- Hangs a swivel caster from the chassis of a transport robot.
- Datum: the caster's swivel axis, and the top of its mounting plate. That plate is 96 mm square with M8 threads at ±38 mm both ways.
- The chassis offers two pillars, their tops level with the caster's plate, centred at x ±97 and each 17 × 44 mm. M8 threads stand at y ±13.
- Caster load: 6 kN upward, up to 35 mm off the axis in any direction.
- A cover's ear rests 10 mm above the datum at y −75 and needs an M5 thread there. A hand's blow on the cover pushes on it.
- Cable tie mounts need M4 threads at y −12, 18 and 44.
- Dry floor dust. 4,000 a year.

The ear's level sets the thickness at 10 mm, so I check whether flat plate of that size is enough. With the caster's load 35 mm toward one pillar, that pillar takes 6 × 132/194 = 4.1 kN. At the caster's screws, 59 mm in, this bends the bridge with 240 Nm. There the plate is 100 mm wide less two 9 mm holes, which gives 176 MPa. S355 bears that twice over, so no ribs or folds are needed.

The piece is cut from plate. It is widest over the caster and tapers toward the pillars, where the moment fades. A tongue reaches 83 mm from the axis to carry the ear's M5 thread, so the cover needs no pillar of its own. That thread and the three M4 ones are tapped right through. The part is symmetrical about its middle, so one shape serves both sides of the robot. It is zinc plated.

The model, in OpenSCAD:

```openscad
// Caster bridge.

$fn = 96;
eps = 0.3;

SIDES = [-1, 1];

EAR_REACH = 75;
CASTER_PLATE = 96;
BRIDGE_T = 10;
BRIDGE_TONGUE = EAR_REACH + 8;
PILLAR_SPAN = 97;
BRIDGE_BOLTS = [for (x = SIDES, y = [-13, 13]) [x * PILLAR_SPAN, y]];
BRIDGE_TIES = [[0, -12], [0, 18], [0, 44]];

caster_bolts = [for (x = SIDES, y = SIDES) [x, y] * (CASTER_PLATE / 2 - 10)];

function unit(v) = v / norm(v);
function xy(c) = [c[0], c[1]];

// Arc of radius r that rounds corner p between its neighbours a and b.
function rounded(a, p, b, r) =
    let (
        u = unit(a - p),
        v = unit(b - p),
        angle = acos(u * v),
        centre = p + unit(u + v) * r / sin(angle / 2),
        from = p + u * r / tan(angle / 2) - centre,
        start = atan2(from[1], from[0]),
        turn = sign(u[1] * v[0] - u[0] * v[1]) * (180 - angle),
        steps = ceil($fn * abs(turn) / 360) + 1
    )
    [for (i = [0:steps]) centre + r * [cos(start + turn * i / steps), sin(start + turn * i / steps)]];

// A polygon; a third number rounds that corner.
module outline(corners) {
    n = len(corners);
    polygon([
        for (i = [0:n - 1])
            each rounded(xy(corners[(i + n - 1) % n]), xy(corners[i]), xy(corners[(i + 1) % n]), corners[i][2])
    ]);
}

module holes(d, places, depth) {
    for (p = places)
        translate([p[0], p[1], -eps])
            cylinder(d = d, h = depth + 2 * eps);
}

end = PILLAR_SPAN + 11;
side = CASTER_PLATE / 2 + 2;
half = [
    [8, -BRIDGE_TONGUE, 7],
    [14, -side, 5],
    [side, -side, 14],
    [end, -22, 8],
    [end, 22, 8],
    [side, side, 14]
];
other_half = [for (i = [len(half) - 1:-1:0]) [-half[i][0], half[i][1], half[i][2]]];

difference() {
    linear_extrude(BRIDGE_T)
        outline(concat(half, other_half));
    holes(9, concat(caster_bolts, BRIDGE_BOLTS), BRIDGE_T);
    holes(4, BRIDGE_TIES, BRIDGE_T);
    holes(5, [[0, -EAR_REACH]], BRIDGE_T);
}
```
